- Top plate of an indoor robot's welded chassis: computer and batteries above, electronics below. Ten a year.
- Datum: plate centre, x rearward, y right, mm.
- Walls' outside: 416x300. Their 40x3 tabs: x 0/±130 on the sides, y 0/±110 on the ends. Brace tabs, 3 along x and 14 along y: (±86,±122).
- M4 screws from above: x-116.5/-61.5,y±113; x43/69,y-98/124; x-35.5/156.5,y-22/48; (64,-139); (138,127).
- M3 from above: (-182.84,-78.65); (-159.98,78.83); (-27.9,-78.65); (-27.9,78.83).
- M3 from below, for boards hung 9 below the top: x41/131,y-80/20; x-131/-69,y48/96; x-130/-94/-78/-42,y-96/-48; x-128/-58,y±27.5; x52/124,y66.
- M3 upward into a drive on top: x±30.85 about -95,y±38.3.
- Grommets, 22 neck, 26 lip: (-46,78); (-34,112); (120,-105); (106,125). Clips, 4.8: (38,-113); (56,141).
- A bridge stands on the four foremost M4 points; its feet cover x-187 to -46, y±98.5 to ±120.5.
- Two encoders, y within ±26, rise to 3.5 below the top from x-172 to -138; ahead they fall away on a 23.5 radius, behind on a 3 radius to x-135; they need 1.5 air.
- Loads: 250 N down through the four foremost M4 points; batteries 4.8 kg.

The plate is welded to its walls and holds some forty threaded points, so I use 3 mm 5052. It welds well and is thick enough for press-in nuts and standoffs, which leave nothing loose to hold during assembly.

The outline, tab notches, grommet holes and clip holes are laser-cut. Notches are 0.2 mm longer than the tabs, so the walls drop in and locate themselves. The holes for press-in parts need a closer size, so they are drilled: 5.4 mm for M4 nuts, 4.2 mm for M3 nuts and standoffs. The drive's screws get plain 3.4 mm holes.

A 3 mm plate leaves the encoders only 0.5 mm of air. A pocket of 45 x 56 mm, milled 1.5 mm into the underside, makes that 2 mm and leaves 1.5 mm of sheet. It is cut in the same set-up as the drilled holes, and costs less than lifting the whole deck.

The front grommet's hole is at (-32,112), 2 mm rearward of its place in the brief. At x-34 the grommet's lip would reach x-47 and the bridge's foot ends at x-46, so the foot would land on 1 mm of rubber. At x-32 the lip ends at x-45, which leaves 1 mm between them. The leads through it shift by the same 2 mm.

CAD program (build123d, mm):

```python
"""Deck. Its underside lies on z = 0 and its top on z = 3."""

from build123d import *

AXLE_PITCH = 172
AXLES = (-AXLE_PITCH, 0, AXLE_PITCH)
CLEAR = {3: 3.4, 4: 4.5, 5: 5.5, 6: 6.6}
CLINCH_HOLE = {3: 4.2, 4: 5.4}
SHEET = 3
CHASSIS_L = 416
CHASSIS_W = 300
WALL_Y = CHASSIS_W / 2 - SHEET  # inner face of a side wall
TAB = 40
TAB_PLAY = 0.2
SIDE_TABS, END_TABS = (-130, 0, 130), (-110, 0, 110)
GUSSET_X = AXLE_PITCH / 2
GUSSET_TAB = 14
GUSSET_TAB_AT = 25
ENCODER_TAIL = 37
RELIEF_SIZE, RELIEF_R, RELIEF_DEPTH = (45, 56), 3.5, 1.5  # in the deck's underside, over both encoders
RELIEF_X = AXLES[0] + ENCODER_TAIL - RELIEF_SIZE[0] / 2
BRIDGE_X = -116.5
BRIDGE_BOLTS = [(x, side * 113) for x in (0, 55) for side in (-1, 1)]  # the four foremost M4 points, from BRIDGE_X
BATTERY_L = 151
PACK_X, PACK_Y = 56, 13
CUSHION_FITTED = 7
BRACKET_BOLTS = [(x, side * 111) for x in (-13, 13) for side in (-1, 1)]
CHOCK_SLOTS, CHOCK_TRAVEL = [(18, y) for y in (-35, 35)], 4
CHOCK_FACES = (PACK_X - BATTERY_L / 2, PACK_X + BATTERY_L / 2 + CUSHION_FITTED)
FUSES_AT = [(64, -126), (138, 140)]
FUSE_EAR = 13
SADDLES_AT = [(38, -113), (56, 141)]
SADDLE_HOLE = 4.8
ITX_X = -193
ITX_HOLES = [(10.16, -78.65), (33.02, 78.83), (165.1, -78.65), (165.1, 78.83)]
SSD_X = -95
SSD_GRID = (61.7, 76.6)
DRIVER_X = -93
DRIVER_GRID = (70, 55)
CONVERTER_AT = (88, 66)
CONVERTER_EARS = 72
POWER_AT = (86, -30)
POWER_GRID = (90, 100)
INTERFACE_AT = (-100, 72)
INTERFACE_GRID = (62, 48)
MOTOR_BOARDS_AT = [(-60, -72), (-112, -72)]
MOTOR_BOARD_GRID = (36, 48)
GROMMETS = {"usb": (-46, 78), "front": (-32, 112), "left": (120, -105), "right": (106, 125)}  # the front one's lip clears the bridge's foot by 1
GROMMET_HOLE = 22


def grid(size, at=(0, 0)):
    """The four corners of a rectangle about a point."""
    return [(at[0] + i * size[0] / 2, at[1] + j * size[1] / 2) for i in (-1, 1) for j in (-1, 1)]


def shifted(points, x, y=0):
    return [(x + a, y + b) for a, b in points]


BRIDGE_NUTS = shifted(BRIDGE_BOLTS, BRIDGE_X)
BRACKET_NUTS = shifted(BRACKET_BOLTS, PACK_X, PACK_Y)
CHOCK_NUTS = [*[(CHOCK_FACES[0] - x + CHOCK_TRAVEL / 2, PACK_Y + y) for x, y in CHOCK_SLOTS],  # at the rear ends of the slots in the front battery stop, so that it can't slide forward
              *[(CHOCK_FACES[1] + x, PACK_Y + y) for x, y in CHOCK_SLOTS]]
FUSE_NUTS = shifted(FUSES_AT, 0, -FUSE_EAR)
M4_NUTS = BRIDGE_NUTS + BRACKET_NUTS + CHOCK_NUTS + FUSE_NUTS
M3_NUTS = shifted(ITX_HOLES, ITX_X)
CONVERTER_POSTS = [(CONVERTER_AT[0] + end * CONVERTER_EARS / 2, CONVERTER_AT[1]) for end in (-1, 1)]
BOARD_POSTS = grid(POWER_GRID, POWER_AT) + grid(INTERFACE_GRID, INTERFACE_AT) + [post for at in MOTOR_BOARDS_AT for post in grid(MOTOR_BOARD_GRID, at)]
DRIVER_POSTS = grid(DRIVER_GRID, (DRIVER_X, 0))
POSTS = BOARD_POSTS + CONVERTER_POSTS + DRIVER_POSTS
SSD_SCREWS = grid(SSD_GRID, (SSD_X, 0))


def deck_blank():
    with BuildSketch() as blank:
        Rectangle(CHASSIS_L, CHASSIS_W)
        with Locations(*[(x, side * CHASSIS_W / 2) for x in SIDE_TABS for side in (-1, 1)]):
            Rectangle(TAB + TAB_PLAY, 2 * SHEET, mode=Mode.SUBTRACT)
        with Locations(*[(end * CHASSIS_L / 2, y) for y in END_TABS for end in (-1, 1)]):
            Rectangle(2 * SHEET, TAB + TAB_PLAY, mode=Mode.SUBTRACT)
        with Locations(*grid((2 * GUSSET_X, 2 * (WALL_Y - GUSSET_TAB_AT)))):
            Rectangle(SHEET + TAB_PLAY, GUSSET_TAB + TAB_PLAY, mode=Mode.SUBTRACT)
        with Locations(*GROMMETS.values()):
            Circle(GROMMET_HOLE / 2, mode=Mode.SUBTRACT)
        with Locations(*SADDLES_AT):
            Circle(SADDLE_HOLE / 2, mode=Mode.SUBTRACT)
    return blank.sketch


with BuildPart() as deck:
    extrude(deck_blank(), SHEET)
    with Locations((0, 0, SHEET)):
        with Locations(*M4_NUTS):
            Hole(CLINCH_HOLE[4] / 2)
        with Locations(*M3_NUTS, *POSTS):
            Hole(CLINCH_HOLE[3] / 2)
        with Locations(*SSD_SCREWS):
            Hole(CLEAR[3] / 2)
    with BuildSketch():
        with Locations((RELIEF_X, 0)):
            RectangleRounded(*RELIEF_SIZE, RELIEF_R)
    extrude(amount=RELIEF_DEPTH, mode=Mode.SUBTRACT)

result = deck.part
```
